Four small servos stand side by side in a robot hand, each screwed down at its foot only. Please design what keeps their upper ends from lifting off the frame.

Measure along a line across their backs. The servos are 10.8 mm wide and centred at -19.9, -4.5, 10.7 and 26.0 mm. Between them the frame offers two posts with M1.6 threads, at -12.2 and 18.35 mm, whose faces stand 0.2 mm proud of the servos' backs. A circuit board begins 4 mm below this line, its near face 0.9 mm further back than the posts' faces.

When a finger is fully open and pushing, its link leans and presses that servo backwards with about 9 N here. The part must not clamp the servos, because their thrust has to pass through force cells at their feet. Dry indoor use; 2,000 a year.

One flat bar across all four backs does the job, so it is laser-cut from 1 mm stainless 304 with no bends. It runs from -22 to 28 mm, far enough to pass the centres of the outer servos. At 4.5 mm wide it stays 1.75 mm clear of the board.

Lying on the posts, it leaves the 0.2 mm gap to the servos. They are kept but not gripped, and no thrust leaks past the force cells while that gap is open. A servo that leans on the bar with 9 N can pass up to about 2 N of its 105 N thrust into it by friction, at a coefficient of 0.2, and its cell misses that much.

The outer servos load the overhanging ends. With 9 N at 7.7 mm from the screw, the bar bends with 69 N mm. Through the 1.8 mm hole the section is 2.7 × 1 mm, which gives 154 MPa against a yield of about 210. The corners are rounded to 1.5 mm.

The model, in CadQuery:

```python
"""Servo strap."""

import cadquery as cq

RIBS = [((-11.85, 132.5), (-12.2, 140)), ((17.35, 132.5), (18.35, 140))]  # board screw, strap screw
STRAP_T = 1
STRAP_W = 4.5
STRAP_Y = (-22, 28)

STRAP_HOLES = [(y, 0) for _, (y, _) in RIBS]

strap = (
    cq.Workplane("XY", origin=(STRAP_Y[0], 0, 0))
    .box(STRAP_Y[1] - STRAP_Y[0], STRAP_W, STRAP_T, centered=(False, True, False))
    .edges("|Z")
    .fillet(1.5)
    .faces(">Z")
    .workplane(origin=(0, 0, 0))
    .pushPoints(STRAP_HOLES)
    .hole(1.8)
)

result = strap
```
